Three hydraulic motors on a drainage robot leak up to 5.6 L/min together, and this piece gathers that oil into one line to the bank. It mounts on the front face of an upright plate whose top edge is 228 mm above the floor, with M6 threads 18 mm either side of the centre line, 215 mm up. Two G1/8 hose ends arrive from the front, 14 mm either side of the centre and 242 mm up, a third comes from below on the centre, a G1/8 relief valve 14 mm across flats leaves rearward over the plate, 14 mm right of the centre, and a G3/8 elbow leaves upward; pressure is 2 bar, or 20 if the line is blocked, and 100 are needed yearly.

Five lines meet from four directions, which a chain of tees would do with many more joints. A block 56 × 56 × 30 mm takes them all.

Two drillings join the ports. An upright one of 7 mm runs from the bottom port to the outlet on top; 5.6 L/min passes it at 2.4 m/s. A cross drilling of 6 mm at the height of the front ports links those and the relief valve to it. It starts from one side, where an M10x1 plug closes it.

The block stands 38 mm below and 18 mm above the ports' line. That brings the relief valve 14 mm over the plate's edge, with room for its hexagon, while the two 6.6 mm screw holes lie on solid plate below.

At 20 bar the load is small, so aluminium serves: it mills fast from sawn bar and, anodised, stands wet use. The ports' threads are masked.

CAD program (build123d, mm):

```python
"""Drain block. The origin lies on the plate's front face, on the centre line and 242 mm above the floor; X points to the robot's left, Y up and Z forward."""

import math
from build123d import *

SIDES = (1, -1)  # left, right
PITCH = {5: 0.8, 6: 1, 8: 1.25, 10: 1.5, 12: 1.75, 16: 2}
CLEARANCE = {5: 5.5, 6: 6.6, 8: 9, 10: 11, 12: 13.5, 16: 17.5}
G18 = (9.73, 0.907)
G38 = (16.66, 1.337)
PLUG_D = 10
PLUG_PITCH = 1
MOTOR_DRAIN_Y = 14
BLOCK_L, BLOCK_W, BLOCK_BELOW, BLOCK_ABOVE, BLOCK_SCREW_Y, BLOCK_SCREW_Z = 30, 56, 38, 18, 18, -27
BLOCK_GALLERY = 6
BLOCK_RISER = 7
BLOCK_TAP_DEPTH = 11
OUTLET_TAP_DEPTH = 15
PLUG_TAP_DEPTH = 8


def tan(angle):
    return math.tan(math.radians(angle))


def outline(*corners):
    """A face through the corners (u, v), or (u, v, r) where a corner is rounded."""
    with BuildSketch(mode=Mode.PRIVATE) as face:
        area = sum(a[0] * b[1] - a[1] * b[0] for a, b in zip(corners, corners[1:] + corners[:1]))
        Polygon(*[c[:2] for c in (corners if area > 0 else corners[::-1])], align=None)
        for u, v, r in (c for c in corners if len(c) == 3):
            fillet(face.vertices().sort_by_distance((u, v, 0))[0], r)
    return face.sketch


def symmetric(*half):
    """An outline from its half at u > 0."""
    return outline(*half, *[(-u, *rest) for u, *rest in half[::-1]])


def turned(*corners):
    """The half section of a round piece about Z, through the corners (diameter, z), or (diameter, z, c) where a corner is chamfered."""
    points = [Vector(c[0] / 2, c[1]) for c in corners]
    cut = []
    for k, (corner, p) in enumerate(zip(corners, points)):
        beside = (points[k - 1], points[(k + 1) % len(points)])
        cut += [p + (q - p).normalized() * corner[2] for q in beside] if len(corner) == 3 else [p]
    return Plane.XZ * outline(*[(p.X, p.Y) for p in cut])


def tap_drill(d, pitch=None):
    """The stock drill for a thread: in tenths to 13, then in halves."""
    core = d - (pitch or PITCH[d])
    return round(2 * core) / 2 if core > 13 else round(core + (0.001 if core < 10 else -0.001), 1)


def drilled_depth(d, depth, pitch=None):
    return depth + 3 * (pitch or PITCH[d])


def tapped(d, depth, pitch=None):
    """The room of a blind tapped hole, from z = 0 downward."""
    core, floor = tap_drill(d, pitch), drilled_depth(d, depth, pitch)
    with BuildPart(mode=Mode.PRIVATE) as room:
        revolve(turned((0, 0), (d, 0), (d, -depth), (core, -depth), (core, -floor), (0, -floor - core / 2 / tan(59))), Axis.Z)
    return room.part


def facing(at, way, x_dir=None):
    """A place whose Z points that way."""
    return Location(Plane(origin=at, z_dir=way, x_dir=x_dir))


CROSS_GALLERY_L = BLOCK_W / 2 + MOTOR_DRAIN_Y + BLOCK_GALLERY / 2
BLOCK_PORTS = [  # place, way out, thread, its depth: the two hoses from the front, the one from below, the relief valve and the outlet on top
    *[((side * MOTOR_DRAIN_Y, 0, BLOCK_L), (0, 0, 1), G18, BLOCK_TAP_DEPTH) for side in SIDES], ((0, -BLOCK_BELOW, BLOCK_L / 2), (0, -1, 0), G18, BLOCK_TAP_DEPTH),
    ((-MOTOR_DRAIN_Y, 0, 0), (0, 0, -1), G18, BLOCK_TAP_DEPTH), ((0, BLOCK_ABOVE, BLOCK_L / 2), (0, 1, 0), G38, OUTLET_TAP_DEPTH)]

with BuildPart() as block:
    extrude(symmetric((BLOCK_W / 2, -BLOCK_BELOW), (BLOCK_W / 2, BLOCK_ABOVE)), amount=BLOCK_L)
    with Locations(*[(side * BLOCK_SCREW_Y, BLOCK_SCREW_Z) for side in SIDES]):
        Hole(CLEARANCE[6] / 2)
    for at, out, (d, pitch), depth in BLOCK_PORTS:
        with Locations(facing(at, out)):
            add(tapped(d, depth, pitch), mode=Mode.SUBTRACT)
    with Locations(facing((0, 0, BLOCK_L / 2), (0, 1, 0))):  # the upright gallery
        Hole(BLOCK_RISER / 2)
    with Locations(facing((-BLOCK_W / 2, 0, BLOCK_L / 2), (-1, 0, 0))):  # the cross gallery and its plug
        Hole(BLOCK_GALLERY / 2, CROSS_GALLERY_L)
        add(tapped(PLUG_D, PLUG_TAP_DEPTH, PLUG_PITCH), mode=Mode.SUBTRACT)

result = block.part
```
